An oven door of about 9 kg hangs on two hinges 347.5 mm apart, its weight acting 222 mm from their axis, and must lift off upward for service. In each hinge a lower knuckle on the cabinet and an upper one on the door, both curled from 2.28 mm sheet, reamed to 5 mm and 32 mm long, stand 1 mm apart. A bronze washer, 5.2 x 9.5 x 0.5 mm, fills the upper half of that gap. The part joins the two, stays in the cabinet when the door is lifted away, and should not stand out above or below the knuckles. With two in each oven, we need 1,200 a year.

One end must stay put and the other must turn and let go, so the pin has two diameters. The lower half is 5.06 mm, a press fit in the reamed 5 mm bore; the open curl springs round it. The upper half is 4.9 mm, which leaves 0.1 mm for the door to turn and lift off.

Between them a collar, 9 mm across and 0.5 mm thick, stops the pin at the right depth and gives the bronze washer a flat seat, so the two curled edges never rub on each other.

The door pulls sideways with 9 x 9.81 x 222/347.5 = 56 N. Acting 16.5 mm above the collar, that bends the pin to about 80 MPa, easy for 304. It is turned from bar to 65 mm, flush with both knuckles, with a 1 mm lead at each end.

The part in CadQuery (millimetres):

```python
"""Hinge pin. Pressed up to its collar into the lower knuckle, whose open curl springs round it; the door's knuckle runs on its upper half."""

import cadquery as cq

HINGE_H = 65
HINGE_BORE = 5
HINGE_COLLAR = 9
PIN_TIGHT = 0.06
PIN_PLAY = 0.1
THRUST_WASHER = (5.2, 9.5, 0.5)


def turned(*profile):
    """A solid about z, from (diameter, z) points."""
    return (
        cq.Workplane("XZ")
        .polyline([(d / 2, z) for d, z in profile])
        .close()
        .revolve(360, (0, 0, 0), (0, 1, 0))
    )


tight, free, end, seat = HINGE_BORE + PIN_TIGHT, HINGE_BORE - PIN_PLAY, HINGE_H / 2, -THRUST_WASHER[2]

result = turned((0, -end), (tight - 0.8, -end), (tight, 1 - end), (tight, seat), (HINGE_COLLAR, seat), (HINGE_COLLAR, 0), (free, 0),
                (free, end - 1), (free - 1, end), (0, end))
```
